Closes a servo motor's rear and carries bearing, brake and encoder. Origin: body joint on the axis; z rearward, y up; mm.
- Body: sealed in bore 130 H7, 7 deep; four M4 at (±62.5,±30); dowel 4 at (24,−67), standing out 4.
- Bearing 52×15, z −16.5 to −1.5, sliding; 2 behind it for a spring; 300 N.
- Brake at z −16: recess 60×2; three M5 on 96 at 30°, 150°, 270°; 41 N m.
- Encoder: four M3 at (±33,±10), z 12.
- At z 7: sockets, M3 at (−5.5,−38), (−18.5,−38), (±26.1,27.7); earth, M4 at (−49.9,10.6).
- Cover at z 34: sealed plug 126×6; four 3.5 tapping screws at (±26,±63.5).
- Connector box, sealed on y 71.75: window 52×14 at z 19.5; 3.5 tapping screws through 6.5 feet, sunk 1, at (x,z) (−12.25,8), (±31,24).
- Leads pass forward.
- 118 °C; 3,000 yearly.

So many faces at different heights suit a casting, and 3,000 a year carry a metal die: A356, gravity cast, with sides leaning 3.3° for release and 1.2 mm of stock where tools cut.

The spigot, the brake's seat and pilot, and the bearing bore all open forward, so one turning set-up can cut them concentric. The bearing bore is 52.02 mm, which lets the ring slide. An O-ring groove in its wall keeps the ring from creeping round once the aluminium has grown.

A 4 mm web joins the bearing hub to the outer wall. Three posts of about 11 mm, tied to the hub by ribs, take the brake's torque: 41 / 0.048 / 3 = 285 N each. Their screws go in from the rear. Two curved windows in the web pass the leads. The lower window's arc starts at 203°, which clears the foot of the encoder boss at (−33,−10) by 0.1 mm: from 198° the foot would overhang the window by 0.5 mm, and the die's core couldn't draw past it. Encoder, sockets and earth lug each stand on small bosses, so only the boss tops need facing there.

The part in build123d (millimetres):

```python
"""Rear housing."""

from functools import cache
from math import cos, hypot, radians, sin, sqrt, tan
from build123d import *

FRAME = 143.5
HALF = FRAME / 2
STOCK = 1.2
DRAFT = 1.0
LEAD_IN = 0.5
SPIGOT_D, SPIGOT_BORE, SPIGOT_L, SPIGOT_PLAY = 130, 122, 6, 0.08
REGISTER_PLAY = 0.01
SEAL_GROOVE_W = 2.7
SEAL_GROOVE_DEPTH = 1.6
SEAL_LAND = 1.5
DOWEL_L = 10
DOWEL_SUNK = 6
DOWEL_SLIP = 4.2
DOWEL_XY = (24, -67)
PITCH, CLEARANCE, TAP_RUN_OUT = {3: 0.5, 4: 0.7, 5: 0.8, 6: 1, 12: 1.75}, {3: 3.4, 4: 4.5, 5: 5.5}, 3
FLANGE_T = 14
CREEP_GROOVE_DEPTH = 1.75
REAR_CREEP_AT = 329
REAR_OD = 52
REAR_W = 15
REAR_BEARING_AT, REAR_SLIDING_FIT = 321.5, 0.02  # the outer ring floats in an H7 bore as the housing warms
WAVE_ROOM = 2
HOUSING_L = 324
EDGE_R = 2
CHANNEL_HIGH = 35
REAR_AT = FLANGE_T + HOUSING_L
REAR_L, REAR_DRAFT = 34, 3.5
LUG_ROOT, LUG_TOP, LUG_R, SIDE_FLAT, SIDE_FALL = 60, 36, 5, 24, 0.8
OCTAGON_SIDE = HALF * tan(radians(22.5))
PAD_H, PAD_FRONT, PAD_REAR = HALF, 45.5, 35.5
REAR_SCREW_X = 62.5
REAR_SCREW_Y = 30
REAR_SCREW_SEAT = 11
REAR_WELL_CORE = 5.5
REAR_WELL_D = 8
REAR_SCREWS = [(sx * REAR_SCREW_X, sy * REAR_SCREW_Y) for sx in (1, -1) for sy in (1, -1)]
WEB_FRONT, WEB_BACK = -3, 1
REAR_HUB_D, REAR_HUB_END, REAR_LIP_BORE = 62, 6, 42
POST_D, POST_RIB, POST_SEAT_D, POST_SEAT, SMALL_TAP_DEPTH, PILOT_DEPTH, COVER_PILOT_DEPTH = 11, 4, 10, 0.5, 7.5, 9.5, 7.2
MOUTH_D, MOUTH_DEPTH = 126, 6
WEB_WINDOWS = [(44, 18, 90, 24), (49, 20, 212.5, 9.5)]  # radius, width, middle and half angle: for the small sockets, and for the phase leads, clear of the tether boss's foot
ROOF_WINDOW_W, ROOF_WINDOW_L, ROOF_WINDOW_R, ROOF_WINDOW_DEPTH, ROOF_WINDOW_AT = 52, 14, 5.5, 20, 357.5
TETHER_BOSS_X, TETHER_BOSS_Y, TETHER_BOSS_TOP, EARTH_BOSS_R, EARTH_BOSS_ANGLE, SMALL_BOSS_D, SMALL_BOSS_TOP = 33, 10, 12, 51, 168, 9, 7
COVER_SCREW_X = 26
COVER_SCREW_Y = 63.5
COVER_SCREWS = [(sx * COVER_SCREW_X, sy * COVER_SCREW_Y) for sx in (1, -1) for sy in (1, -1)]
TAPPING_PILOT = 2.8
BOX_AT = 334
FEEDBACK_Y = -28
POWER_Y = 3.5
BOX_SCREWS = [(12, (FEEDBACK_Y + POWER_Y) / 2), (28, -31), (28, 31)]
FOOT_SEAT_D = 6.7
FOOT_SUNK = 1
BRAKE_SEAT_AT = 322
BRAKE_PILOT_D, BRAKE_PILOT_L = 60, 2
BRAKE_CIRCLE = 96
MOUNT_ANGLES = [30, 150, 270]
TETHER_FEET = [(sx * TETHER_BOSS_X, sy * TETHER_BOSS_Y) for sx in (1, -1) for sy in (1, -1)]
EAR_T = 2
PHASE_PLUG_DOWN = 47
PHASE_EARS = [(-5.5, 9), (-18.5, 9)]
SMALL_EAR = 14.5
SMALL_SOCKETS = [((15, 37), -40), ((-15, 37), 220)]  # where each stands and which way its ear points: brake, thermal switches


def polar(r, angle):
    return r * cos(radians(angle)), r * sin(radians(angle))


def run(height, angle):
    """How far a face that leans by the angle moves over a height."""
    return height * tan(radians(angle))


def outline(corners, plane=Plane.XY):
    """A polygon through (x, y), or (x, y, radius) where the corner is rounded."""
    twice_area = sum(a[0] * b[1] - a[1] * b[0] for a, b in zip(corners, [*corners[1:], corners[0]]))
    with BuildSketch(plane) as shape:
        Polygon(*[c[:2] for c in corners[:: 1 if twice_area > 0 else -1]], align=None)
        for x, y, *radius in corners:
            if radius and radius[0]:
                fillet(shape.vertices().sort_by_distance((x, y, 0))[0], radius[0])
    return shape.sketch


def half_section(*corners):
    """The section (radius, z) of a turned shape."""
    return outline(corners, Plane.XZ)


def ring_section(bore, outside, z0, z1):
    return half_section((bore / 2, z0), (outside / 2, z0), (outside / 2, z1), (bore / 2, z1))


@cache
def tapped_hole(d, depth):
    """A metric thread down from z = 0, and the tap drill's hole below it."""
    drill = (d - PITCH[d]) / 2
    with BuildPart() as hole:
        revolve(half_section((0, 0), (d / 2, 0), (d / 2, -depth), (drill, -depth), (drill, -depth - TAP_RUN_OUT), (0, -depth - TAP_RUN_OUT)), Axis.Z)
    return hole.part


def mirrored(corners):
    """The right half of an outline, from bottom to top, completed by the left."""
    return [*corners, *[(-x, *rest) for x, *rest in corners[::-1]]]


def both_ways(corners):
    """The upper right quarter of an outline, completed to the right half."""
    return [*[(x, -y, *rest) for x, y, *rest in corners[::-1]], *corners]


def spigot_section(root, way, d, play):
    """What is turned off round a spigot that stands on z = root: its fit, its O-ring groove and its lead-in."""
    r, bottom = (d - play) / 2, d / 2 - SEAL_GROOVE_DEPTH
    steps = [(r, 0), (r, SEAL_LAND), (bottom, SEAL_LAND), (bottom, SEAL_LAND + SEAL_GROOVE_W), (r, SEAL_LAND + SEAL_GROOVE_W), (r, SPIGOT_L - LEAD_IN), (r - LEAD_IN, SPIGOT_L)]
    return [(x, root + way * z) for x, z in steps]


def creep_groove(outside, middle):
    """The groove for an O-ring in a bearing's seat."""
    return ring_section(outside - 1, outside + 2 * CREEP_GROOVE_DEPTH, middle - SEAL_GROOVE_W / 2, middle + SEAL_GROOVE_W / 2)


def rear_outline(inset, z):
    """An octagon with a lug above and below each side."""
    a = radians(22.5)
    half, diagonal = HALF - inset, HALF + OCTAGON_SIDE - inset * sqrt(2)
    slope = (HALF + OCTAGON_SIDE - LUG_ROOT - LUG_TOP) / (HALF - LUG_ROOT)
    lug = LUG_TOP + inset * (slope - hypot(1, slope))
    root = (diagonal - lug - slope * half) / (1 - slope)
    quarter = [(half, SIDE_FLAT), (half - SIDE_FALL, lug + slope * SIDE_FALL, LUG_R - 1), (root, diagonal - root, LUG_R), (half * tan(a), half, LUG_R)]
    return outline(mirrored(both_ways(quarter)), Plane.XY.offset(z))


def socket_bosses():
    """Where the screws of the three sockets stand."""
    small = [(x + dx, y + dy) for (x, y), angle in SMALL_SOCKETS for dx, dy in [polar(SMALL_EAR, angle)]]
    return [*[(x, y - PHASE_PLUG_DOWN) for x, y in PHASE_EARS], *small]


def small_bosses():
    """Each boss in the encoder's pocket: place, top, thread and its depth."""
    return [*[(place, TETHER_BOSS_TOP, 3, SMALL_TAP_DEPTH) for place in TETHER_FEET], *[(place, SMALL_BOSS_TOP, 3, SMALL_TAP_DEPTH - EAR_T) for place in socket_bosses()],
            (polar(EARTH_BOSS_R, EARTH_BOSS_ANGLE), SMALL_BOSS_TOP, 4, SMALL_BOSS_TOP - WEB_FRONT)]


@cache
def rear_housing_casting():
    front, back, posts = -STOCK, REAR_L + STOCK, BRAKE_SEAT_AT - REAR_AT - STOCK
    hub_front = posts - BRAKE_PILOT_L
    with BuildPart() as casting:
        loft([rear_outline(0, front), rear_outline(run(REAR_L, REAR_DRAFT), back)], ruled=True)
        # Pad for the connector housing
        loft([outline(mirrored([(w, CHANNEL_HIGH), (w, h, EDGE_R)]), Plane.XY.offset(z)) for w, h, z in ((PAD_FRONT, PAD_H + STOCK + run(REAR_L, DRAFT), front),
                (PAD_REAR, PAD_H + STOCK, back))], ruled=True)
        # Spigot, web and bearing hub
        revolve(half_section((0, 0), (SPIGOT_D / 2 + 4, 0), (SPIGOT_D / 2 + 4, front), (SPIGOT_D / 2 + STOCK + 0.3, front, 1.5), (SPIGOT_D / 2 + STOCK, -SPIGOT_L - STOCK),
                             (SPIGOT_BORE / 2 + 0.2, -SPIGOT_L - STOCK), (SPIGOT_BORE / 2, WEB_FRONT, 1.5),
                             (REAR_HUB_D / 2 + 0.5, WEB_FRONT, 2), (REAR_HUB_D / 2, hub_front), (0, hub_front)), Axis.Z)
        # Encoder pocket
        revolve(half_section((0, back), (MOUTH_D / 2 - 1, back), (MOUTH_D / 2 - 1.7, WEB_BACK, 1.5), (REAR_HUB_D / 2, WEB_BACK, 1.5), (REAR_HUB_D / 2 - 0.3, REAR_HUB_END, 1),
                             (0, REAR_HUB_END)), Axis.Z, mode=Mode.SUBTRACT)
        add(rear_bearing_core(), mode=Mode.SUBTRACT)
        # Brake posts on their ribs
        with BuildSketch(Plane.XY.offset(WEB_FRONT)):
            with PolarLocations(BRAKE_CIRCLE / 2, 3, MOUNT_ANGLES[0]):
                Circle(POST_D / 2 + 0.5)
        extrude(amount=posts - WEB_FRONT, taper=2)
        with BuildSketch(Plane.XY.offset(WEB_FRONT)):
            with PolarLocations((BRAKE_CIRCLE + REAR_HUB_D) / 4 - 2, 3, MOUNT_ANGLES[0]):
                Rectangle((BRAKE_CIRCLE - REAR_HUB_D) / 2, POST_RIB + 0.5)
        extrude(amount=posts + 3 - WEB_FRONT, taper=2)
        # Bosses for the tether, the sockets and the ground lug
        for place, top, _, _ in small_bosses():
            with Locations((*place, WEB_BACK)):
                Cone(SMALL_BOSS_D / 2 + run(top + STOCK - WEB_BACK, 2.5), SMALL_BOSS_D / 2, top + STOCK - WEB_BACK, align=(Align.CENTER, Align.CENTER, Align.MIN))
        # Windows for the leads
        add(web_windows(), mode=Mode.SUBTRACT)
        # Wells for the housing screws
        with BuildSketch(Plane.XY.offset(REAR_SCREW_SEAT + STOCK)):
            with Locations(*REAR_SCREWS):
                Circle(REAR_WELL_CORE / 2)
        extrude(amount=back - REAR_SCREW_SEAT - STOCK, taper=-1.5, mode=Mode.SUBTRACT)
    return casting.part


@cache
def rear_bearing_core():
    hub_front, spring_seat = BRAKE_SEAT_AT - REAR_AT - BRAKE_PILOT_L - STOCK, REAR_BEARING_AT + REAR_W + WAVE_ROOM - REAR_AT - STOCK - 0.2
    with BuildPart() as core:
        revolve(half_section((0, hub_front), (REAR_OD / 2 - STOCK, hub_front), (REAR_OD / 2 - STOCK - 0.7, spring_seat, 1.5), (REAR_LIP_BORE / 2, spring_seat),
                             (REAR_LIP_BORE / 2 - 0.3, REAR_HUB_END), (0, REAR_HUB_END)), Axis.Z)
    return core.part


@cache
def web_windows():
    """Two kidneys through the web, wider toward the rear."""
    with BuildPart() as windows:
        with BuildSketch(Plane.XY.offset(WEB_BACK)):
            for r, width, middle, half in WEB_WINDOWS:
                SlotArc(Edge.make_circle(r, start_angle=middle - half, end_angle=middle + half), width)
        extrude(amount=WEB_FRONT - WEB_BACK, taper=4)
    return windows.part


@cache
def make_rear_housing():
    posts, spring_seat = BRAKE_SEAT_AT - REAR_AT, REAR_BEARING_AT + REAR_W + WAVE_ROOM - REAR_AT
    hub_front, bore, pilot = posts - BRAKE_PILOT_L + 0.2, (REAR_OD + REAR_SLIDING_FIT) / 2, (BRAKE_PILOT_D - SPIGOT_PLAY) / 2
    with BuildPart() as rear:
        add(rear_housing_casting())
        # Joint face, spigot, brake seat and pilot, bearing bore
        revolve(half_section((FRAME, 0), *spigot_section(0, -1, SPIGOT_D, REGISTER_PLAY), (SPIGOT_BORE / 2 - 2, -SPIGOT_L), (SPIGOT_BORE / 2 - 2, posts), (pilot, posts),
                             (pilot, hub_front + LEAD_IN),
                             (pilot - LEAD_IN, hub_front), (bore + LEAD_IN, hub_front), (bore, hub_front + LEAD_IN), (bore, spring_seat), (0, spring_seat), (0, hub_front - 2),
                             (FRAME, hub_front - 2)), Axis.Z, mode=Mode.SUBTRACT)
        revolve(creep_groove(REAR_OD, REAR_CREEP_AT - REAR_AT), Axis.Z, mode=Mode.SUBTRACT)
        # Cover face and mouth
        revolve(half_section((FRAME, REAR_L), (MOUTH_D / 2 + LEAD_IN, REAR_L), (MOUTH_D / 2, REAR_L - 1), (MOUTH_D / 2, REAR_L - MOUTH_DEPTH - 0.5),
                             (0, REAR_L - MOUTH_DEPTH - 0.5),
                             (0, REAR_L + 2), (FRAME, REAR_L + 2)), Axis.Z, mode=Mode.SUBTRACT)
        # Pad, with its window, and the seats and screw holes of the feet
        top = Plane((0, PAD_H, 0), x_dir=(1, 0, 0), z_dir=(0, 1, 0))
        with BuildSketch(top):
            Rectangle(FRAME, FRAME)
        extrude(amount=2 * STOCK, mode=Mode.SUBTRACT)
        with BuildSketch(top):
            with Locations((0, REAR_AT - ROOF_WINDOW_AT)):
                RectangleRounded(ROOF_WINDOW_W, ROOF_WINDOW_L, ROOF_WINDOW_R)
        extrude(amount=-ROOF_WINDOW_DEPTH, mode=Mode.SUBTRACT)
        with Locations(top):
            with Locations(*[(y, REAR_AT - BOX_AT - x) for x, y in BOX_SCREWS]):
                CounterBoreHole(TAPPING_PILOT / 2, FOOT_SEAT_D / 2, FOOT_SUNK, PILOT_DEPTH)
        # Holes from the rear
        with Locations((0, 0, REAR_L)):
            with Locations(*REAR_SCREWS):
                CounterBoreHole(CLEARANCE[4] / 2, REAR_WELL_D / 2, REAR_L - REAR_SCREW_SEAT, REAR_L)
            with Locations(*COVER_SCREWS):
                Hole(TAPPING_PILOT / 2, COVER_PILOT_DEPTH)
        for place, top, size, depth in small_bosses():
            with Locations((*place, top)):
                Cylinder(POST_SEAT_D / 2, 2, align=(Align.CENTER, Align.CENTER, Align.MIN), mode=Mode.SUBTRACT)
                add(tapped_hole(size, depth), mode=Mode.SUBTRACT)
        with Locations(*[(x, y, WEB_BACK) for x, y in on_brake_circle(MOUNT_ANGLES)]):
            CounterBoreHole(CLEARANCE[5] / 2, POST_SEAT_D / 2, WEB_BACK - POST_SEAT, WEB_BACK - posts)
        # Hole for the dowel
        with BuildSketch():
            with Locations(DOWEL_XY):
                Circle(DOWEL_SLIP / 2)
        extrude(amount=DOWEL_L - DOWEL_SUNK + 1, mode=Mode.SUBTRACT)
    return rear.part


def on_brake_circle(angles):
    return [polar(BRAKE_CIRCLE / 2, a) for a in angles]


result = make_rear_housing()
```
